The front end of a desktop router's base stands on the bench and carries the bed, two guide rods and the fixed end of a feed screw. Measured from the middle of its width at bench level, the 16 mm rods arrive from behind at ±108 mm, 30 mm up, each with an M6 thread in its end; midway between them sits a bearing cartridge with a 32 mm body 24 mm long, a 58 mm flange holed for M4 at ±18 mm across and ±15 mm up from its axis, and a screw end reaching 27 mm past the flange's seat; the bed planks lie 60 mm up, holed for M6 at ±30 and ±90 mm. The screw pushes or pulls with up to 960 N, the gantry's feet pass outside, 270 mm apart, dry chips fall on everything, and 400 are needed a year.

Most neighbours need fixing points in straight rows, which a T-slot profile has already. I take 30 x 60 mm profile in 6063-T6, stood on edge and sawn to 260 mm, so each gantry foot clears it by 5 mm.

The two slots on the inner face lie 30 mm apart, exactly on the cartridge's M4 rows. Slot nuts there replace tapped holes. When the screw pulls, its four screws take 960 / 4 = 240 N each. The top slot takes the planks' M6 nuts.

The rod bores go 27.5 mm deep and stop at the 2.5 mm outer wall. The rod ends bear on that wall, and a 6.6 mm hole lets an M6 screw in from the front. The cartridge's 32 mm bore has the same depth, which leaves 0.5 mm beyond the screw's end. Two reliefs, 42 mm wide and 4.5 mm high, are milled into the underside. The undercut of the lower side slots begins 15 - 8 = 7 mm up, so over reliefs of that height the slots' lower lips would lose their root and hang as strips of 2.5 x 3.9 mm, held only at their ends. At 4.5 mm, 7 - 4.5 = 2.5 mm of metal stays under the lips, and 7 - 5 = 2 mm where the reliefs open the profile's 3 mm corner holes, whose tops lie 5 mm up.

The model, in FreeCAD:

```python
"""Front member. The origin is the middle of the profile, 30 mm above the bench."""

import FreeCAD as App
import Part
from FreeCAD import Vector

RIGHT = Vector(1, 0, 0)
BACK = Vector(0, 1, 0)
UP = Vector(0, 0, 1)
SIDES = (-1, 1)
CLEARANCE = {3: 3.4, 4: 4.5, 5: 5.5, 6: 6.6, 8: 9}
LEAD_IN = 0.5
WALL = {30: 2.5, 20: 1.8}
T_SLOT = {30: [(4.1, 0), (4.1, 2.5), (8, 2.5), (8, 5.4), (4.4, 9)], 20: [(3.1, 0), (3.1, 1.8), (5.5, 1.8), (5.5, 3.4), (2.8, 6.1)]}
WEB_ROOM = {30: [(5, 12.5), (5, 8.3), (9, 4.3)], 20: [(3, 8.2), (3, 5.9), (6.1, 2.8)]}  # the hollow between two cells
CORE_HOLE = {30: 6.8, 20: 4.2}
CORNER_R = {30: 2, 20: 1.5}
CORNER_HOLE_D, CORNER_HOLE_IN = 3, 3.5
BASE_W = 260
MEMBER_T = 30
BASE_H = 60
RELIEF_X, RELIEF_W, RELIEF_H, RELIEF_R = 71, 42, 4.5, 4  # the side slots' undercut begins 7 up; their lips need the metal below it
Y_ROD_X = 108
Y_ROD_D = 16
ROD_SEAT = MEMBER_T - WALL[30]  # rods bear on the inside of the outer wall
CARTRIDGE_D = 32
CARTRIDGE_SEAT = ROD_SEAT  # leaves room for the screw's locknut


def polygon(points, x=0, y=0, angle=0):
    """A flat face in XY, turned about its origin and then moved to x, y."""
    corners = [Vector(u, v, 0) for u, v in points]
    face = Part.Face(Part.makePolygon(corners + corners[:1]))
    face.Placement = App.Placement(Vector(x, y, 0), App.Rotation(UP, angle))
    return face


def disc(d, x, y):
    """A round face in XY."""
    return Part.Face(Part.Wire(Part.makeCircle(d / 2, Vector(x, y, 0))))


def rounded_rectangle(w, h, r):
    """A face in XY with round corners, centred on the origin."""
    x, y = w / 2 - r, h / 2 - r
    centres = [(x, y), (-x, y), (-x, -y), (x, -y)]
    arcs = [Part.makeCircle(r, Vector(u, v, 0), UP, 90 * k, 90 * k + 90) for k, (u, v) in enumerate(centres)]
    edges = []
    for k, arc in enumerate(arcs):
        following = arcs[(k + 1) % 4]
        edges += [arc, Part.makeLine(arc.Vertexes[-1].Point, following.Vertexes[0].Point)]
    return Part.Face(Part.Wire(edges))


def holes(part, points, way, d, depth, lead=0):
    """Holes into the face that looks along way, with a 45 degree lead-in."""
    for p in points:
        part = part.cut(Part.makeCylinder(d / 2, depth, p - way * depth, way))
        if lead:
            part = part.cut(Part.makeCone(d / 2, d / 2 + lead, lead, p - way * lead, way))
    return part


def slot_outline(right, left=None):
    """A slot that opens toward +y, from its half outlines."""
    return [(-x, -d) for x, d in left or right] + [(x, -d) for x, d in reversed(right)]


def t_slot_section(series, cells):
    """The usual T-slot profile, one cell thick and so many cells wide."""
    centres, half = [(k - (cells - 1) / 2) * series for k in range(cells)], series / 2
    quarter = WEB_ROOM[series]
    room = [*[(x, -y) for x, y in quarter], *reversed(quarter)]
    slot = slot_outline(T_SLOT[series])
    cuts = [polygon(slot, u, s * half, 90 - 90 * s) for u in centres for s in SIDES]
    cuts += [polygon(slot, s * half * cells, 0, -90 * s) for s in SIDES]
    cuts += [disc(CORE_HOLE[series], u, 0) for u in centres]
    cuts += [polygon(room + [(-x, -y) for x, y in room], u + half, 0) for u in centres[:-1]]
    if series == 30:
        x, y = half * cells - CORNER_HOLE_IN, half - CORNER_HOLE_IN
        cuts += [disc(CORNER_HOLE_D, s * x, t * y) for s in SIDES for t in SIDES]
        square = [(-0.3, -0.3), (0.3, -0.3), (0.3, 0.3), (-0.3, 0.3)]
        cuts += [polygon(square, u + half, s * half, 45) for u in centres[:-1] for s in SIDES]  # marking line
    section = rounded_rectangle(series * cells, series, CORNER_R[series])
    return section.cut(cuts).Faces[0]


MEMBER_CENTRE = Vector(0, MEMBER_T / 2, 0)
MEMBER_RODS = [Vector(s * Y_ROD_X, MEMBER_T / 2, 0) for s in SIDES]


def end_member():
    """The profile with its reliefs and rod bores; the inner face looks along +y."""
    piece = t_slot_section(MEMBER_T, BASE_H // MEMBER_T).extrude(UP * BASE_W)
    piece.Placement = App.Placement(Vector(-BASE_W / 2, 0, 0), App.Rotation(BACK, 90))
    for s in SIDES:
        relief = rounded_rectangle(RELIEF_W, 2 * RELIEF_H, RELIEF_R).extrude(UP * (2 * MEMBER_T))
        relief.Placement = App.Placement(Vector(s * RELIEF_X, MEMBER_T, -BASE_H / 2), App.Rotation(RIGHT, 90))
        piece = piece.cut(relief)
    piece = holes(piece, MEMBER_RODS, BACK, Y_ROD_D, ROD_SEAT, LEAD_IN)
    return holes(piece, MEMBER_RODS, BACK, CLEARANCE[6], MEMBER_T)


piece = holes(end_member(), [MEMBER_CENTRE], BACK, CARTRIDGE_D, CARTRIDGE_SEAT, LEAD_IN)

result = piece.removeSplitter()
Part.show(result)
```
